Used tips, wet with media, fall into a bin that hangs in a notch of the deck. This part is its back and both sides. A second piece, welded in, makes the bottom and front and is 183 wide.

Take x from the bin's middle, y back from the deck's front, z up from the bench. The notch runs from x -95 to 95 and back to y 120. Below the deck, the back leans on the edge of a floor sheet at y 118, z 23 to 24.5. A hanger 52 wide is spot welded to the outside of the back, from z 94 up. Above, the tip stripper's screws come down to z 199; the bin is lifted 10 mm to take it out.

It must hold 96 tips in a loose pile, each 96 mm long and 7.6 across. The next tip to fall hangs down to z 103, and the pile must stay below it. Users carry it by hand, empty it and wash it. Thirty a year.

Back and sides from one sheet need only two bends and leave the rear corners free of seams, which helps washing. I use 1.5 mm 304, laser-cut, bent and tumbled so that no edge cuts a hand. It also welds readily to the front piece and the hanger.

The outside is 186 wide, which leaves the 183 the front piece needs between the sides and 2 mm to the notch on either hand. The sides run from the back at y 118, where the floor's edge supports it, forward to y -10.

Height runs from z 1 to 181. Lifted by 10, the top still passes 8 mm under the stripper's screws. Below the hanging tip that leaves about 2.3 L. Ninety-six tips in their smallest boxes take half a litre; whether a loose pile stays low enough is to be tested. The bends have an inside radius of 1.5.

The model, in build123d:

```python
"""Bin wrap."""

from build123d import *

UP, DOWN, LEFT, RIGHT, FRONT, BACK = (Vector(v) for v in ((0, 0, 1), (0, 0, -1), (-1, 0, 0), (1, 0, 0), (0, -1, 0), (0, 1, 0)))
SHEET, BEND_R = 1.5, 1.5
BIN_W = 186
BIN_Y = (-10, 118)
BIN_Z = (1, 181)


def outline(corners, radii=0):
    """A polygon with one corner radius, or one for each corner."""
    radii = radii if isinstance(radii, list) else [radii] * len(corners)
    with BuildSketch() as sketch:
        add(Face(Wire.make_polygon(corners)))
        for corner, radius in zip(corners, radii):
            if radius:
                fillet(sketch.vertices().sort_by_distance(corner)[0], radius)
    return sketch.sketch


def folded(path, thickness=SHEET, radii=BEND_R):
    """The section of a bent sheet: path follows one face, the metal lies to its left, and radii are inside radii."""
    path = [Vector(p) for p in path]
    radii = radii if isinstance(radii, list) else [radii] * (len(path) - 2)
    normals = [UP.cross(b - a).normalized() for a, b in zip(path, path[1:])]
    other = [p + (m + n) * thickness / (1 + m.dot(n)) for p, m, n in zip(path, normals[:1] + normals, normals + normals[-1:])]
    outer = [m.cross(n).Z > 0 for m, n in zip(normals, normals[1:])]
    near = [0, *(r + thickness * side for r, side in zip(radii, outer)), 0]
    far = [0, *(r + thickness * (not side) for r, side in zip(radii, outer)), 0]
    return outline(path + other[::-1], near + far[::-1])


def along_z(section, span, mode=Mode.ADD):
    extrude(Plane.XY.offset(span[0]) * section, span[1] - span[0], dir=UP, mode=mode)


w = BIN_W / 2
with BuildPart() as wrap:
    along_z(folded([(w, BIN_Y[0]), (w, BIN_Y[1]), (-w, BIN_Y[1]), (-w, BIN_Y[0])]), BIN_Z)

result = wrap.part
```
